- Guards a moving wash head; the user must see the wells through it.
- Datum (mm): x from the guard's centreline, y forward from the housing's front face, z from the deck. The deck ends at y 163 and x -87.
- Hinge: two housing lugs 4.2 wide (4.0 at the axis, by draft) at x ±28.5, bored for 3 mm pins, axis at y -6, z 123.3. A rubber ring of 1.5 cord goes on each side of each lug as a brake.
- The housing's roof starts at z 123 and rises rearward at 9 degrees; the axis lies 0.7 below it. Open, the guard rests on this roof.
- A rebate in the housing's top front edge takes the guard's rear edge: back to y -10.1, down to z 117, from the housing's left side to x 85.
- The housing's left side is at x -86; its front corner is rounded to 27. From the deck up its walls lean in 1 degree, which puts the front face at y -2 by the rebate.
- Inside, the head and its frame reach x 79.2, y 146.5 and z 86. The head lies loose in its frame, and the drives of frame and carrier stall at 47 N.
- A carrier with its plate leaves through the right side: up to y 147.2 and z 31.4. To the left it reaches x -77.5.
- Opens with under 5 N. Wiped with mild detergent.
- 1,000 a year.

Acrylic is clear and stiff, and moulding in a polished tool gives hood and hinge in one piece. The hood is 170 mm wide with 3 mm walls. Its right wall is cut away to z 36, which leaves 4.6 mm above the plate. A finger can reach the needles through this way: there the loose head and the 47 N stall protect it, not the guard.

Each lug runs between two cheeks 3.6 mm wide, with gaps of 1 mm that draft widens to 1.2 mm at the axis, where they squeeze the 1.5 mm rings by a fifth. The bores are 3.3 mm, so the rings and not the pins brake it.

The top lies 1.8 mm below the hinge axis. Folded over, it comes 1.1 mm above the roof at the hinge, then settles at just over 180 degrees.

A finger tab 52 mm wide stands 9 mm out at the front edge. With 2.5 N of weight centred 100 mm from the hinge, and an estimated 0.2 N m of friction, it needs (2.5 x 100 + 200) / 175 = 2.6 N.

The rear edges of the side walls lean 3 degrees, so that the mould shuts on them. That leaves 1 to 4 mm open behind the right one. Behind the left one the housing's rounded corner leaves 9 to 13 mm: a fingertip can meet the carrier there, which stalls at 47 N, but can't reach the head.

CAD program (CadQuery, mm):

```python
"""Cover, in the machine's coordinates: its centreline is at x -85.5, y runs rearward with the housing's front face at 163, and the deck is at z 30."""

from math import cos, radians, sin, tan
import cadquery as cq

WALL, DRAFT = 3, 1
LEAN = tan(radians(DRAFT))
SHUT_OFF = 3  # lean of the edges along which a mould's parting steps up
SHUT_LEAN = tan(radians(SHUT_OFF))
DECK = 30
BASE_D = 394
HOUSE_FRONT = 163
ROOF_Z, SLOPE = 153, 9
ROOF = cq.Plane((0, HOUSE_FRONT, ROOF_Z), (1, 0, 0), (0, -sin(radians(SLOPE)), cos(radians(SLOPE))))
COVER_X = -85.5
COVER_W = 170
COVER_FRONT = 1
COVER_R = 23
COVER_DROP = 2.5
HINGE_V, HINGE_DEPTH, HINGE_R = 6, 0.7, 3.6  # the knuckles stand proud, so that the open cover lies on the roof and no stop levers on them
HINGE_XS = (COVER_X - 28.5, COVER_X + 28.5)
LUG_W = 4.2
CHEEK_W = 3.6
CHEEK_WAIST = 5.6
CHEEK_GAP = 1
CHEEK_XS = [x + side * (LUG_W / 2 + CHEEK_GAP + CHEEK_W / 2) for x in HINGE_XS for side in (-1, 1)]
HINGE = ROOF.toWorldCoords((COVER_X, HINGE_V, -HINGE_DEPTH))
WAY_FRONT, WAY_TOP = 13.5, 66  # way for carrier and plate in the right wall
PIN_D = 3
PIN_PLAY = 0.3


def knuckle(x, width, reach, waist):
    """A hinge web from the cover's axis to the points in reach, drafted up and down from a waist below the axis."""
    web = (
        cq.Workplane("YZ", origin=(x - width, HINGE.y, HINGE.z))
        .circle(HINGE_R)
        .extrude(2 * width)
        .polyline(reach)
        .close()
        .extrude(2 * width)
    )
    drafted = (
        cq.Workplane("XZ")
        .polyline([(x + side * (width / 2 - abs(z) * LEAN), HINGE.z - waist + side * z) for side in (-1, 1) for z in (-12, 0, 12)])
        .close()
        .extrude(-BASE_D)
    )
    return web.intersect(drafted)


def cover_form(inset=0):
    plan = cq.Sketch().rect(COVER_W - 2 * inset, 240 - 2 * inset).vertices().fillet(COVER_R - inset)
    above = cq.Workplane(ROOF).workplane(offset=-COVER_DROP - inset).rect(600, 600).extrude(100)
    return (
        cq.Workplane("XY", origin=(COVER_X, COVER_FRONT + 120, DECK))
        .placeSketch(plan)
        .extrude(150, taper=DRAFT)
        .cut(above)
        .faces(">Z")
        .edges()
        .fillet(0.6 if inset else 2.5)
    )


def under_cover(v, depth=WALL):
    """y and z of a point under the cover's top, v up the slope from the housing's front."""
    return ROOF.toWorldCoords((0, v, -COVER_DROP - depth)).toTuple()[1:]


COVER_BACK = [under_cover(0), (under_cover(0)[0] - (under_cover(0)[1] - DECK) * SHUT_LEAN, DECK)]
COVER_WAY = [(WAY_FRONT - (WAY_TOP - DECK) * SHUT_LEAN, DECK), (170, DECK), (170, WAY_TOP), (WAY_FRONT, WAY_TOP)]

# finger tab
tab = (
    cq.Workplane("XY", origin=(0, 0, DECK))
    .moveTo(COVER_X - 26, 2)
    .threePointArc((COVER_X, -8), (COVER_X + 26, 2))
    .close()
    .extrude(WALL, taper=5)
)
cover = cover_form().union(tab).cut(cover_form(WALL))

back = (
    cq.Workplane("YZ", origin=(-180, 0, 0))
    .polyline([*COVER_BACK, (250, DECK), (250, 200), under_cover(HINGE_V, -20), under_cover(HINGE_V)])
    .close()
    .extrude(190)
)
way = (
    cq.Workplane("YZ", origin=(-30, 0, 0))
    .polyline(COVER_WAY)
    .close()
    .extrude(40)
    .edges(cq.selectors.NearestToPointSelector((-10, WAY_FRONT, WAY_TOP)))
    .fillet(4)
)
cover = cover.cut(back).cut(way)

for side in (-1, 1):
    edge = COVER_X + side * COVER_W / 2
    corner = (
        cq.Workplane("XY", origin=(0, 0, HINGE.z))
        .polyline([(edge, HINGE.y - 6), (edge, HINGE.y + 2.5), (edge - side * 8.5, HINGE.y + 2.5)])
        .close()
        .extrude(-9)
    )
    cover = cover.cut(corner)

for x in HINGE_XS:
    width, depth = LUG_W + 2 * CHEEK_GAP + 1, 2 * HINGE_R + 2
    pocket = (
        cq.Workplane("XY", origin=(x, HINGE.y, HINGE.z))
        .rect(width, depth)
        .workplane(offset=-9)
        .rect(width - 2 * 9 * LEAN, depth - 2 * 9 * LEAN)
        .loft()
    )
    cover = cover.cut(pocket)

for x in CHEEK_XS:
    cover = cover.union(
        knuckle(x, CHEEK_W, [(0, 0), (-HINGE_R, 0), (-3.8, -3.5), (-33, -8.5), (-32.9, -13), (-5.6, -10), (-5.2, -4.9), (0, -3)], CHEEK_WAIST)
    )

pin = cq.Workplane("YZ", origin=(-500, HINGE.y, HINGE.z)).circle((PIN_D + PIN_PLAY) / 2).extrude(1000)
result = cover.cut(pin)
```
